On the roof of a ventilated gas cabinet, the site's exhaust duct needs a stub to clamp to. Heights are from the roof's top face.

- The duct slips over 110 mm outside and needs about 40 mm of straight length above the flange.
- A flange 3 thick, with a 110.2 mm hole, lies on the roof and carries the stub; the hole in the roof is 111.
- Inside, a spigot of 110 outside and 106 bore ends 38.5 below the roof. A rubber sleeve, 109 bore, spans from 19.5 to 51.5 below and joins the two. Its upper clamp band covers 21.5 to 30.5 below.
- The welded shell varies, so the two tubes must not touch.
- Air flow about 310 m³/h at up to 200 Pa suction; traces of ammonia are possible.
- Needed: 300 a year.

This is a plain length of tube, but the usual stainless stock steps from 108 to 114.3 outside. So it is rolled from 2 mm sheet, 339.3 long and 77.5 wide, butt welded and deburred. The seam is dressed flush inside and out, and the ring is rounded until it enters the flange's 110.2 hole. Stainless 304 suits the exhaust air and needs no paint where the duct's clamp would scrape it. It is passivated after it is welded to the flange.

The tube is 110 outside with a 2 mm wall. That matches the spigot's 106 bore, so the air meets no step; 310 m³/h runs at about 9.8 m/s.

It is 77.5 long. Above the roof stand 45, of which 42 are clear of the flange for the duct. Below, it reaches 32.5. That puts metal under the whole of the upper clamp band and 13 mm inside the rubber sleeve, and leaves a 6 mm gap to the spigot. The gap and the soft sleeve take up the errors of the welded shell.

The part in build123d (millimetres):

```python
"""Exhaust collar, upright: z = 0 is its lower end, 32.5 below the roof's top face."""

from build123d import *

HEIGHT = 710
THIN_SHEET = 2
DUCT_SHEET = 1.5
FOOT_H = 30
BOTTOM = FOOT_H
TOP = FOOT_H + HEIGHT
LINER_H = 530
LINER_Z = BOTTOM + 305
LINER_TOP = LINER_Z + LINER_H / 2 + THIN_SHEET
DECK_Z = LINER_TOP + 2
DECK_TOP = DECK_Z + DUCT_SHEET
PLENUM_H = 28
PLENUM_TOP = DECK_TOP + PLENUM_H
COLLAR_D = 110
COLLAR_WALL = 2
COLLAR_UP = 45
COLLAR_BORE = COLLAR_D - 2 * COLLAR_WALL
SPIGOT_H, SPIGOT_GAP = 68, 6  # a rubber sleeve bridges the gap to the collar and takes up the tolerances of the shell
COLLAR_DOWN = TOP - PLENUM_TOP - SPIGOT_H - SPIGOT_GAP
CUT = Mode.SUBTRACT
outside = COLLAR_D
bore = COLLAR_BORE
height = COLLAR_UP + COLLAR_DOWN

with BuildPart() as form:
    with BuildSketch():
        Circle(outside / 2)
        Circle(bore / 2, mode=CUT)
    extrude(amount=height)

result = form.part
```
